This hub carries the tyre of a robot vacuum's drive wheel and must keep hair away from the axle bearing. With the gearcase's flat face as datum, the wheel occupies the space from 0.6 to 16.6 mm off that face, and a body wall stands at 18 mm; a bearing boss of 13 mm diameter projects 5 mm from the face, and a 5 mm steel axle, knurled near its tip, comes through it and ends at 14.6 mm. The tyre, 70 mm outside and 56 mm inside, is bonded round the hub. Each wheel carries up to 21 N and 0.8 N·m on household floors, and two per robot make 100,000 a year.

Hair winds onto any open axle, so the hub is a cup that faces the gearcase. Its rim comes within 0.6 mm of the face and hides the bearing boss inside. The far side is closed.

I mould it in ABS, which is stiff enough and bonds with a soft tyre moulded over it. Rim and floor are about 3 mm thick. Six ribs of 1.4 mm tie the central boss to the rim and keep the floor from flexing.

The axle is pressed 7 mm deep into a 4.92 mm blind hole, which leaves 2 mm of floor beyond its tip. On 6 mm of knurl, 0.8 N·m gives 800 / (2π × 2.5² × 6) = 3.4 MPa of shear, which ABS bears easily. The hole's mouth is widened to 5.3 mm to guide the axle in.

The boss stops 0.2 mm short of the bearing. All the hollows open one way, so a plain two-part mould does.

The part in build123d (millimetres):

```python
"""Wheel hub. z = 0 is the gearcase's flat face, and the wheel lies at negative z: 14.6 mm off the face is z = -14.6."""

import math
from build123d import *

WALL = 3.0  # rim and floor
DRAFT = 0.6
KNURL_TIGHT = 0.02  # the hole is four times this smaller than the axle, whose 5 mm is the root of its knurl
WHEEL_X = (108, 124)
HUB_R = 28
GEARCASE_X = 124.6
AXLE_D = 5
AXLE_Z = (-14.6, 15.6)
BUSH_Z = (-5, 3)


def rect(x0, x1, y0, y1, r=0):
    with BuildSketch() as sketch:
        with Locations(((x0 + x1) / 2, (y0 + y1) / 2)):
            RectangleRounded(abs(x1 - x0), abs(y1 - y0), r) if r else Rectangle(abs(x1 - x0), abs(y1 - y0))
    return sketch.sketch


def discs(points, d, bore=0):
    with BuildSketch() as sketch:
        with Locations(*points):
            Circle(d / 2)
            if bore:
                Circle(bore / 2, mode=Mode.SUBTRACT)
    return sketch.sketch


def disc(d, at=(0, 0), bore=0):
    return discs([at], d, bore)


def toward(bearing):
    """Turns what lies along +Y clockwise, seen from +Z, by an angle in degrees."""
    return Rot(0, 0, -bearing)


def prisms(sketch, z0, z1, draft=DRAFT, plane=Plane.XY):
    """The sketch at z0, extruded to z1 and narrowing by its draft."""
    solids, way = [], math.copysign(1, z1 - z0)
    for face in sketch.faces():
        solid = Solid.extrude(Pos(0, 0, z0) * face, (0, 0, z1 - z0))
        if draft:
            sides = [f for f in solid.faces() if abs(f.normal_at().Z) < 0.5]
            solid = solid.draft(sides, Plane((0, 0, z0), z_dir=(0, 0, way)), draft)
        solids.append(plane.location * solid)
    return solids


def pad(sketch, z0, z1, draft=DRAFT, plane=Plane.XY):
    add(prisms(sketch, z0, z1, draft, plane))


def pocket(sketch, z0, z1, draft=DRAFT, plane=Plane.XY):
    add(prisms(sketch, z0, z1, draft, plane), mode=Mode.SUBTRACT)


def holes(points, d, z0, z1, plane=Plane.XY):
    pocket(discs(points, d), z0, z1, 0, plane)


HUB_Z = WHEEL_X[0] - GEARCASE_X, WHEEL_X[1] - GEARCASE_X

inner, outer = HUB_Z
with BuildPart() as hub:
    pad(disc(2 * HUB_R), inner, outer)
    pocket(disc(2 * (HUB_R - WALL)), outer, inner + WALL)
    pad(disc(11), inner + WALL, BUSH_Z[0] - 0.2)
    for k in range(6):
        pad(toward(60 * k) * rect(-0.7, 0.7, 5, HUB_R - 1.5), inner + WALL, BUSH_Z[0] - 2)
    pocket(disc(AXLE_D + 0.3), BUSH_Z[0] - 0.2, AXLE_Z[0] + 7, 2)
    holes([(0, 0)], AXLE_D - 4 * KNURL_TIGHT, AXLE_Z[0], outer)

result = hub.part
```
